This bracket joins a robot thumb to the upright shaft that swings it. Datum: the thumb's base pin, along x; y toward the shaft, z up.

- Base pin 2 mm, fixed here; the thumb's cheeks stand 16.2 mm apart.
- A second 2 mm pin at (y 6.8, z 4.8) carries two links, each 2 mm thick, at x = 0 and x = 3.7.
- Shaft axis at x 2.2, y 26.5. The shaft is 7 mm round, with flats 4.5 mm apart from z −5.5 to 6 and 2.2 mm cross holes at z −2.7 and 3.3. The gear housing's top is at z −5.7.
- The thumb leans out to 64° from upright and must stop there on metal. The inner face of its floor is 10.3 mm from the base pin.
- Its motor's end, 10 mm across, swings in close to the pin.
- A 1.6 mm cable must pass to the shaft's side and be held there in a soft sleeve, 2.7 mm outside and 7 mm long.

Torque on the shaft is 0.95 N m at most, in both directions. 500 a year.

Torque changes direction here, so any play at the shaft would show at the thumb's tip. I use a clamp: a slot 4.55 mm wide takes the shaft's flats, a 1 mm slit runs on from it to y = 17 so that the jaws can flex, and two M2 screws close them. The screws pass through the shaft's cross holes, so the bracket cannot lift off either.

The body is milled from 7075-T6, 16 mm wide, which leaves 0.1 mm on each side in the thumb. Its shaft end is rounded at 8 mm. The front is forked, 10.6 mm wide, to let the motor's end swing in, and two 2.2 mm slots above take the links.

A tail below the base pin is the open stop. Its rounded end reaches 10.3 mm toward the thumb's floor at 64°, so metal meets metal there.

A window through the middle saves weight and lets the cable in. From it an open channel, 2.6 mm in diameter, runs back beside the shaft and squeezes the 2.7 mm sleeve.

The model, in build123d:

```python
"""Swivel bracket."""

import math
from build123d import *

PIN_HOLDS = 1.99
LEAD_IN = 0.3
CORNER = 1.6  # inside corners, for a 3 mm cutter
M2 = 2
THUMB_BASE, SWIVEL = (24.2, 43, 39.5), (22, 16.5)
THUMB_ANCHOR = (6.8, 4.8)
STRUT_X = 3.7
BRACKET_W = 16
BRACKET_Z, BRACKET_HUB, BRACKET_HUMP, BRACKET_TAIL = (-5.5, 6), 3.2, (7, 6.4, 2.5), (-1.6, -9, 1.5)  # the tail is the thumb's open stop
BRACKET_WINDOW, BRACKET_REAR, BRACKET_SLOT, BRACKET_EDGE = (5, 21, -3.6, 2.6), 24.5, (2.2, 1.8, 11), 0.6
BRACKET_FORK = (10.6, 3, 2.1)  # room for the encoder: width, floor and corner
SHAFT_TANG, TANG_PLAY, CLAMP_SLIT = 4.5, 0.05, (1, 17)  # the slit's width and end
CLAMP_SCREWS, CLAMP_HOLE, CLAMP_SEAT = (-2.7, 3.3), 2.2, (4.1, -4.4)
LEAD_RELIEF = 6.05
LEAD_Z = 0.3
LEAD_CHANNEL = 2.6
CHANNEL_DEPTH = 1
UPPER_BUSH = (7, 9, 3.5)


def tan(degrees):
    return math.tan(math.radians(degrees))


def belt(*wheels):
    """The face inside a belt that runs anticlockwise round wheels (u, v, radius); a negative radius is a hollow, 0 a corner."""
    runs, edges = [], []
    for a, b in zip(wheels, wheels[1:] + wheels[:1]):
        heading = math.atan2(b[1] - a[1], b[0] - a[0]) + math.asin((a[2] - b[2]) / math.dist(a[:2], b[:2]))
        way = Vector(math.cos(heading), math.sin(heading))
        runs.append((*(Vector(w[:2]) + Vector(way.Y, -way.X) * w[2] for w in (a, b)), way))
    for (start, end, way), (following, _, _) in zip(runs, runs[1:] + runs[:1]):
        edges.append(Edge.make_line(start, end))
        if (following - end).length > 1e-6:
            edges.append(Edge.make_tangent_arc(end, way, following))
    return Face(Wire(edges))


def outline(*corners):
    """The face inside corners (u, v) or (u, v, radius), anticlockwise."""
    wheels = []
    for before, corner, after in zip(corners[-1:] + corners[:-1], corners, corners[1:] + corners[:1]):
        radius = corner[2] if len(corner) > 2 else 0
        a, b = ((Vector(p[:2]) - Vector(corner[:2])).normalized() for p in (before, after))
        centre = Vector(corner[:2]) + (a + b) * (radius / abs(a.cross(b).Z) if radius else 0)
        wheels.append((centre.X, centre.Y, math.copysign(radius, b.cross(a).Z)))
    return belt(*wheels)


def panel(u0, u1, v0, v1, radius=0):
    return outline((u0, v0, radius), (u1, v0, radius), (u1, v1, radius), (u0, v1, radius))


def slot(a, b, width):
    return belt((*a, width / 2), (*b, width / 2))


CUT, KEEP = Mode.SUBTRACT, Mode.INTERSECT
FAR = 150


def across(sketch, x0, x1=None, mode=Mode.ADD):
    """Extrudes a side sketch (y, z) from x0 to x1, or x0 wide about the middle."""
    x0, x1 = (-x0 / 2, x0 / 2) if x1 is None else (x0, x1)
    return extrude(Plane.YZ.offset(x0) * sketch, x1 - x0, dir=(1, 0, 0), mode=mode)


def upright(sketch, z0, z1, mode=Mode.ADD):
    """Extrudes a plan sketch (x, y) from z0 to z1."""
    return extrude(Plane.XY.offset(z0) * sketch, z1 - z0, dir=(0, 0, 1), mode=mode)


def turned(profile, at=(0, 0, 0), along=(0, 0, 1), mode=Mode.ADD):
    """Revolves a closed profile of (diameter, length) about an axis."""
    plane = Plane(at, z_dir=along)
    points = [plane.from_local_coords((d / 2, 0, z)) for d, z in profile]
    return revolve(Face(Wire.make_polygon(points)), Axis(at, along), mode=mode)


def hole(at, along, *steps, mouth=0, point=False):
    """A hole in steps of (diameter, depth), with a 90 degree mouth of that diameter, and flat or ending in the drill's point."""
    first, last = steps[0][0], steps[-1]
    profile = [(0, 0), (mouth, 0), (first, (mouth - first) / 2)] if mouth else [(0, 0), (first, 0)]
    for (d, depth), (following, _) in zip(steps, steps[1:]):
        profile += [(d, depth), (following, depth)]
    turned([*profile, last, (0, last[1] + point * last[0] / 2 * tan(20))], at, along, CUT)


def pivot(point, d, width):
    """A reamed hole across the piece, with a lead-in on both sides."""
    wide = d + 2 * LEAD_IN
    turned([(0, 0), (wide, 0), (d, LEAD_IN), (d, width - LEAD_IN), (wide, width), (0, width)], (-width / 2, *point), (1, 0, 0), CUT)


SHAFT_IN_BRACKET = (THUMB_BASE[0] - SWIVEL[0], THUMB_BASE[1] - SWIVEL[1])
TANG_STOP = SHAFT_IN_BRACKET[1] - UPPER_BUSH[0] / 2 + 0.05  # where the shaft's round edge rests on the slit's two lips
LEAD_X = BRACKET_W / 2 - CHANNEL_DEPTH


def bracket_side():
    """The bracket from the side, with its window."""
    (bottom, top), (y0, y1, z0, z1), rear = BRACKET_Z, BRACKET_WINDOW, BRACKET_REAR + BRACKET_W / 2 + 1
    side = belt(
        (0, 0, BRACKET_HUB), BRACKET_TAIL, (4, bottom - 3, -3), (rear, bottom, 0), (rear, top, 0), (BRACKET_HUMP[0] + 4.6, top + 2, -2), BRACKET_HUMP, (2.3, 4.4, -CORNER))
    return side - slot((y0 + (z1 - z0) / 2, (z0 + z1) / 2), (y1 - (z1 - z0) / 2, (z0 + z1) / 2), z1 - z0)


y1, (slot_w, slot_floor, slot_end), half = BRACKET_WINDOW[1], BRACKET_SLOT, BRACKET_W / 2
rear, (x, y), (fork_w, fork_floor, corner), (slit, slit_end) = BRACKET_REAR + half, SHAFT_IN_BRACKET, BRACKET_FORK, CLAMP_SLIT
with BuildPart() as part:
    across(bracket_side(), BRACKET_W)
    chamfer([edge for flank in part.faces().filter_by(Axis.X) for edge in flank.edges()], BRACKET_EDGE)
    upright(belt((-half, -20, 0), (half, -20, 0), (0, BRACKET_REAR, half)), -20, 20, KEEP)
    upright(panel(-fork_w / 2, fork_w / 2, -20, fork_floor, corner), -20, 20, CUT)
    for at in (0, STRUT_X):  # for the coupling link and the spring's strut
        upright(slot((at, -10), (at, slot_end - slot_w / 2), slot_w), slot_floor, 20, CUT)
    across(belt((8.1, 0.6, 2), (9, 12, 2), (2, 12, CORNER), (3.4, 3.6, CORNER)), LEAD_RELIEF, half, CUT)  # the lead's way into the window
    pivot((0, 0), PIN_HOLDS, BRACKET_W)
    hole((-half, *THUMB_ANCHOR), (1, 0, 0), (PIN_HOLDS, BRACKET_W), mouth=PIN_HOLDS + 2 * LEAD_IN)
    across(panel(TANG_STOP, FAR, -20, 20), x - (SHAFT_TANG + TANG_PLAY) / 2, x + (SHAFT_TANG + TANG_PLAY) / 2, CUT)  # a slit clamp on the shaft's tang
    across(panel(slit_end, FAR, -20, 20), x - slit / 2, x + slit / 2, CUT)
    for z in CLAMP_SCREWS:
        hole((-half, y, z), (1, 0, 0), (CLAMP_SEAT[0], half + CLAMP_SEAT[1]), (CLAMP_HOLE, half + x), (M2, BRACKET_W))
    hole((LEAD_X, rear, LEAD_Z), (0, -1, 0), (LEAD_CHANNEL, rear + 2 - y1), point=True)  # the lead's channel, which ends beside the swivel's axis

result = part.part
```
